- Holds a rubber suction cup under a threaded port and passes its vacuum.
- Port, above the datum face: G1/4, with a 14.4 mm O-ring bore (15.6 mm at the mouth), 4.3 mm deep, then thread to 14.5 mm. The ring is 11 x 2.
- The port's body is a 19 mm hexagon. A second spanner must fit just below it.
- Cup: its top face is 10 mm below the datum and 37 mm across. It has a 15 mm hole through a lip 5.6 mm thick, then a pocket 24 mm wide that ends 10.5 mm below the top face.
- Cups wear out and are changed by hand, without tools.
- Pull on the cup: up to 187 N at -0.8 bar. Side load 30 N.
- It rides on a moving rod, so keep it light.
- 60 a year.

The cup changes by hand, so it buttons over a barb. A groove 16 mm in diameter and 5 mm wide takes the lip: the 15 mm hole is stretched 7% and the 5.6 mm lip squeezed 11%, which seals it. The barb is 24 mm, to fill the pocket. Its end tapers to 15 mm, the size of the hole, so the lip starts on easily. Whether it holds 187 N needs a pull test.

Above the cup a 22 mm hexagon, 7.5 mm high, takes the second spanner. Under it a 28 mm disc backs the rubber, where the hexagon alone would leave more of the 37 mm face free to lift.

The G1/4 stud carries its O-ring in an 11.2 mm relief behind a pilot. A 6 mm hole leads the air. In 6061-T6 the part weighs a third of one in brass. The stud is turned first, then the hexagon is milled, and the barb is turned while the hexagon is held.

The part in CadQuery (millimetres):

```python
"""Hex nipple."""

from math import cos, radians, tan
import cadquery as cq

BREAK = 0.3  # how far the hexagon's corner chamfer reaches inside its flats
G18, G14 = (9.73, 0.907, 8.8), (13.16, 1.337, 11.8)
STUD_L = {G18: 14, G14: 12}  # G14 after ISO 1179-2; G18 isn't used here
RELIEF_D = {G18: 8.2, G14: 11.2}
RELIEF_L = {G18: 2, G14: 2.7}
GLAND_D = {G18: 10.6, G14: 14.4}
GLAND_LEAD = {G18: 1.3, G14: 1.6}
GLAND_L = {thread: GLAND_LEAD[thread] + RELIEF_L[thread] for thread in GLAND_D}
PILOT_D = {thread: d - 0.2 for thread, d in GLAND_D.items()}
AIR_D = 6
NIPPLE_H = 10
HEX_AF, HEX_H, HEX_BASE_D = 22, 7.5, 28
GROOVE_D, GROOVE_L = 16, 5  # takes the cup's hub
BARB_D, BARB_L, BARB_LEAD = 24, 5.5, 4.5  # a cup pulls 187 N at -0.8 bar, and whether the barb holds it needs a pull test; the hub is buttoned on wet, one side first


def revolved(*outline):
    """A solid of revolution about Z from (radius, z) corners."""
    return cq.Workplane("XZ").polyline(outline).close().revolve(360, (0, 0), (0, 1))


def male_thread(thread, start, length):
    """A pipe thread from start to length, above its relief."""
    r, relief = thread[0] / 2, RELIEF_D[thread] / 2
    return revolved((0, 0), (relief, 0), (relief, start), (r, start), (r, length - r + relief), (relief, length), (0, length))


def stud(thread):
    """A male pipe thread, with a pilot at its shoulder and the relief that holds its O-ring between them."""
    pilot = cq.Workplane("XY").circle(PILOT_D[thread] / 2).extrude(GLAND_LEAD[thread])
    return male_thread(thread, GLAND_L[thread], STUD_L[thread]).union(pilot)


def hex_blank(af):
    """The radius that a hexagon is milled from, and the depth of the 30 degree chamfer on its corners."""
    corner = af / 2 / cos(radians(30)) + 0.2
    return corner, (corner - af / 2 + BREAK) * tan(radians(30))


def hexagon(af, height):
    """A hexagon standing on z = 0, chamfered on top."""
    corner, drop = hex_blank(af)
    blank = revolved((0, 0), (corner, 0), (corner, height - drop), (af / 2 - BREAK, height), (0, height))
    return cq.Workplane("XY").polygon(6, af / cos(radians(30))).extrude(height).intersect(blank)


def barb():
    """The groove and barb that a cup's hub is stretched over, below z = 0."""
    end = -GROOVE_L - BARB_L
    return revolved((0, 0), (GROOVE_D / 2, 0), (GROOVE_D / 2, -GROOVE_L), (BARB_D / 2, -GROOVE_L), (BARB_D / 2, end + BARB_LEAD), (BARB_D / 2 - BARB_LEAD, end), (0, end))


result = (
    cq.Workplane("XY", origin=(0, 0, -NIPPLE_H))
    .circle(HEX_BASE_D / 2)
    .extrude(NIPPLE_H - HEX_H)
    .union(hexagon(HEX_AF, HEX_H).translate((0, 0, -HEX_H)))
    .union(stud(G14))
    .union(barb().translate((0, 0, -NIPPLE_H)))
    .faces(">Z")
    .workplane()
    .hole(AIR_D)
)
```
